- Closes the underside of a waterproof servo, holds its circuit board up and lets the lead out. 50,000 a year.
- Datum: centre of the outer face, z inward. A metal case, 23 x 13 mm, meets the cap at z = 3. Its opening is 10.9 wide, from x = -10.3 to 4.2.
- Board: underside at z = 3.8, pressed up against a ledge of the case. Its thickness varies, and the joint must still close.
- Motor: its end, 9 across, is at z = 2 and x = 5.5. Live tabs at y = ±2.9 reach down to z = 1.2.
- Joint seal: a rubber cord 0.55 wide and 0.85 high.
- Four 1.2 mm screws at (±9.6, ±4.6), heads 2.6 x 0.6, 50 N each, with O-rings of 1.2 x 0.4 round the shanks. Heads may not stand out.
- Lead grommet: neck 2.4 x 5 and 1.4 long, at x = -8.3.
- Mud, and short dives to 0.5 m.

Wells, groove, rails and an odd-shaped hole in one small piece call for injection moulding. Glass-filled nylon keeps the joint stiff between its four screws.

- The cord's groove is 0.7 wide and 0.68 deep, which squeezes the cord by a fifth. It runs outside the screws and leaves a 0.37 outer wall. The thinnest place, 0.2, lies between the groove and the screw holes.
- Since the screws lie inside that seal, each has its own gland, 1.8 across and 0.52 high. The head sits in a 0.7 well, on a ledge of 2.8 mm².
- Two rails, 10.8 over their outsides, guide the cap into the case. They stop at z = 3.6, 0.2 below a nominal board, and four tapered pips more than fill the gap. A thick board crushes the pips instead of holding the joint open. Pips 0.2 high would only touch a board of nominal thickness, and one that is 0.1 thin would lie loose by 0.1. So the pips are 0.35 high. They reach z = 3.95, and press a nominal board by 0.15 and even a board 0.1 thin, with its underside at z = 3.9, by 0.05; one 0.1 too thick still clears the rails by 0.1.
- The floor is 1.4 thick to suit the grommet, and hollowed to 1 under the motor's tabs.
- The lead hole is 2.3 x 4.9, so it squeezes the grommet's neck.

The model, in build123d:

```python
"""Bottom cap."""

from build123d import *

CASE_L, CASE_W, CASE_R = 23, 13, 0.6
LOW_JOINT = 3
EDGE_R = 0.3
WALL = 1
ROOM_L, ROOM_W, ROOM_R = 20.2, 9.4, 0.8  # the inside of the cap
OUT_X = -5.5  # output axis
SCREW_X, SCREW_Y = 9.6, 4.6
SCREW_GUIDE = 1.25
SCREW_BOSS_R = 1.6
SCREW_NOTCH_R = 0.8
HEAD_WELL_D, HEAD_SEAT = 2.7, 0.7  # 0.015 N m seats a head with 50 N on a ledge of 2.8 mm2
HEAD_RING_WELL_D = 1.8
HEAD_RING_WELL_H = 0.52
LOWER_GASKET_L = 21.56
GASKET_W = 11.56
GASKET_R = 1
GROOVE_W = 0.7
GROOVE_H = 0.68
BOARD_SEAT_W = 10.9
FIT = 0.05
STAGE_1 = (7, 26, 4.85, 0.08, 0.05)
STAGE_4 = (9, 32, 6.15, 0.05, 0)


def centres(stage):
    return stage[2]


MID_X = OUT_X + centres(STAGE_4)  # pin of the first and third compound gears
MOTOR_X = MID_X + centres(STAGE_1)
FLOOR, TAB_ROOM_W = 1.4, 7.4  # the bottom cap's floor is hollowed to one wall under the motor's tabs and wires
BOARD_Z = 3.8
RAIL_END_X, RAIL_GAP = 2, 0.2  # the rails stop so far below a nominal board
PIP_D, PIP_TIP_D, PIP_H, PIP_PITCH, PIP_Y = 0.4, 0.2, 0.35, 9, 5  # these pips press even a thin board; a thick one crushes them, and the cap still closes on its gasket
LEAD_X = -8.3
GROMMET_NECK_L = 2.4
GROMMET_NECK_W = 5
GROMMET_SQUEEZE = 0.05
UP = (Align.CENTER, Align.CENTER, Align.MIN)
CORNERS = [(i * SCREW_X, j * SCREW_Y) for i in (-1, 1) for j in (-1, 1)]


def level(z):
    return Plane.XY.offset(z)


def corner_posts(radius):
    """Each corner of the case, out to so far round its screw."""
    with BuildSketch() as posts:
        with GridLocations(CASE_L, CASE_W, 2, 2):
            RectangleRounded(2 * (CASE_L / 2 - SCREW_X + radius), 2 * (CASE_W / 2 - SCREW_Y + radius), radius)
    return posts.sketch


def gasket_groove(length):
    with BuildSketch() as groove:
        RectangleRounded(length + GROOVE_W, GASKET_W + GROOVE_W, GASKET_R + GROOVE_W / 2)
        RectangleRounded(length - GROOVE_W, GASKET_W - GROOVE_W, GASKET_R - GROOVE_W / 2, mode=Mode.SUBTRACT)
    return groove.sketch


rail_x, rail_top = (SCREW_NOTCH_R - SCREW_X + RAIL_END_X) / 2, BOARD_Z - RAIL_GAP
with BuildPart() as cap:
    with BuildSketch():
        RectangleRounded(CASE_L, CASE_W, CASE_R)
    extrude(amount=LOW_JOINT)
    fillet(cap.edges().group_by(Axis.Z)[0], EDGE_R)
    with BuildSketch(level(LOW_JOINT)):  # two rails pilot the cap
        with Locations((rail_x, 0)):
            Rectangle(RAIL_END_X + SCREW_X - SCREW_NOTCH_R, BOARD_SEAT_W - 2 * FIT)
    extrude(amount=rail_top - LOW_JOINT)
    chamfer(cap.edges().group_by(Axis.Z)[-1].filter_by(Axis.X), 0.15)
    with BuildSketch(level(FLOOR)):
        RectangleRounded(ROOM_L, ROOM_W, ROOM_R)
        add(corner_posts(SCREW_BOSS_R), mode=Mode.SUBTRACT)
    extrude(amount=LOW_JOINT - FLOOR, mode=Mode.SUBTRACT)
    fillet(cap.faces().filter_by(Axis.Z).group_by(Axis.Z)[1].edges(), EDGE_R)
    with Locations((0, 0, LOW_JOINT)):
        Box(CASE_L, ROOM_W, BOARD_Z - LOW_JOINT, align=UP, mode=Mode.SUBTRACT)
    with Locations((rail_x, 0, rail_top)):  # their pips clamp the board near its edges
        with GridLocations(PIP_PITCH, 2 * PIP_Y, 2, 2):
            Cone(PIP_D / 2, PIP_TIP_D / 2, PIP_H, align=UP)
    with BuildSketch(level(WALL)):
        with Locations((MOTOR_X / 2, 0)):
            SlotCenterToCenter(MOTOR_X, TAB_ROOM_W)
    extrude(amount=FLOOR - WALL, mode=Mode.SUBTRACT)
    with BuildSketch(level(LOW_JOINT)):
        add(gasket_groove(LOWER_GASKET_L))
    extrude(amount=-GROOVE_H, mode=Mode.SUBTRACT)
    with BuildSketch():
        with Locations((LEAD_X, 0)):
            RectangleRounded(GROMMET_NECK_L - 2 * GROMMET_SQUEEZE, GROMMET_NECK_W - 2 * GROMMET_SQUEEZE, CASE_R)
    extrude(amount=FLOOR, mode=Mode.SUBTRACT)
    with Locations(*CORNERS):
        Cylinder(HEAD_WELL_D / 2, HEAD_SEAT, align=UP, mode=Mode.SUBTRACT)
        Cylinder(HEAD_RING_WELL_D / 2, HEAD_SEAT + HEAD_RING_WELL_H, align=UP, mode=Mode.SUBTRACT)
        Cylinder(SCREW_GUIDE / 2, LOW_JOINT, align=UP, mode=Mode.SUBTRACT)

result = cap.part
```
